The operator's touchscreen on a glaze-spraying machine needs a housing on the right of an 80 mm square post. The screen has a bezel of 205 × 155 mm and needs a panel opening of 180 × 132 mm. Its body reaches 34 mm behind the panel's face, and it takes M3 screws from behind on a pattern of 193 × 143 mm about the same centre. A 6 mm cable comes up from the post below, through a grommet for a 12 mm hole. A lid closes the back; it has M3 threads in its upper and lower flanges, 90 mm to each side of the centre and 12 mm in from the rear edge. Someone may lean on the outer end with 200 N. Glaze mist and splashes reach it. Build rate: 20 a year.

Folded 1.5 mm 304 sheet suits 20 boxes a year and can be welded straight to the post. The box is a pan of 255 × 218 mm with its four walls folded back from the front panel. That leaves 25 mm of panel beside the bezel and about 31 mm above and below.

The walls are 80 mm deep, the same as the post, so the whole side wall lies against it. A 200 N push from the front at 255 mm makes 51 N m, which the 80 mm deep joint takes as a pull of about 640 N, spread along its 218 mm tall front seam. The depth also leaves over 40 mm behind the screen for its plug and the cable's bend.

The cable hole is in the bottom wall, where splashes cannot run in. Lid screws enter through 3.4 mm holes in the top and bottom walls. The corners are welded, and the rear rim's edges are broken because hands reach past them.

CAD program (CadQuery, mm):

```python
"""Screen box.

The origin is the centre of the front panel's outer face: x runs right, away from the post, y down and z to the rear.
So BACK in the code is the box's bottom, and UP its rear. The corners are drawn open, as folded, before they are welded.
"""

import cadquery as cq

CLEAR = {3: 3.4, 4: 4.5, 5: 5.5, 6: 6.6, 8: 9, 10: 11}
EDGE_BREAK = 0.2
BOX_W = 255
BOX_H = 218
BOX_D = 80
BOX_T = 1.5
SCREEN_W = 205
SCREEN_H = 155
SCREEN_CUTOUT = (180, 132)
SCREEN_LEAD_X = -75
LEAD_HOLE = 12


def channel(plane, width, span, t, height):
    """Sheet with two opposite flanges folded up, extruded span long about the plane."""
    return (
        cq.Workplane(plane)
        .moveTo(-width / 2, height)
        .lineTo(-width / 2, 2 * t)
        .tangentArcPoint((2 * t, -2 * t))
        .lineTo(width / 2 - 2 * t, 0)
        .tangentArcPoint((2 * t, 2 * t))
        .lineTo(width / 2, height)
        .lineTo(width / 2 - t, height)
        .lineTo(width / 2 - t, 2 * t)
        .tangentArcPoint((-t, -t))
        .lineTo(-width / 2 + 2 * t, t)
        .tangentArcPoint((-t, t))
        .lineTo(-width / 2 + t, height)
        .close()
        .extrude(span / 2, both=True)
    )


def folded_pan(length, width, t, height):
    """Sheet on z = 0 with flanges folded up at an inside radius of one thickness; sizes are outside."""
    return channel("XZ", length, width - 4 * t, t, height).union(
        channel("YZ", width, length - 4 * t, t, height)
    )


LID_X = 180
LID_Z = 12


def make_screen_box_blank():
    window = cq.Workplane("XY").rect(*SCREEN_CUTOUT).extrude(BOX_T).edges("|Z").fillet(1)
    screen_holes = (
        cq.Workplane("XY")
        .rarray(SCREEN_W - 12, SCREEN_H - 12, 2, 2)
        .circle(CLEAR[3] / 2)
        .extrude(BOX_T)
    )
    bottom = cq.Workplane("XZ", origin=(0, BOX_H / 2, 0))
    lead_hole = bottom.center(SCREEN_LEAD_X, BOX_D / 2).circle(LEAD_HOLE / 2).extrude(BOX_T)
    lid_holes = (
        bottom.pushPoints([(-LID_X / 2, BOX_D - LID_Z), (LID_X / 2, BOX_D - LID_Z)])
        .circle(CLEAR[3] / 2)
        .extrude(BOX_H)
    )
    return (
        folded_pan(BOX_W, BOX_H, BOX_T, BOX_D)
        .cut(window)
        .cut(screen_holes)
        .cut(lead_hole)
        .cut(lid_holes)
    )


# Break the long edges of the rim
result = (
    make_screen_box_blank()
    .faces(">Z")
    .edges()
    .filter(lambda edge: edge.Length() > 2 * BOX_T)
    .chamfer(EDGE_BREAK)
)
```
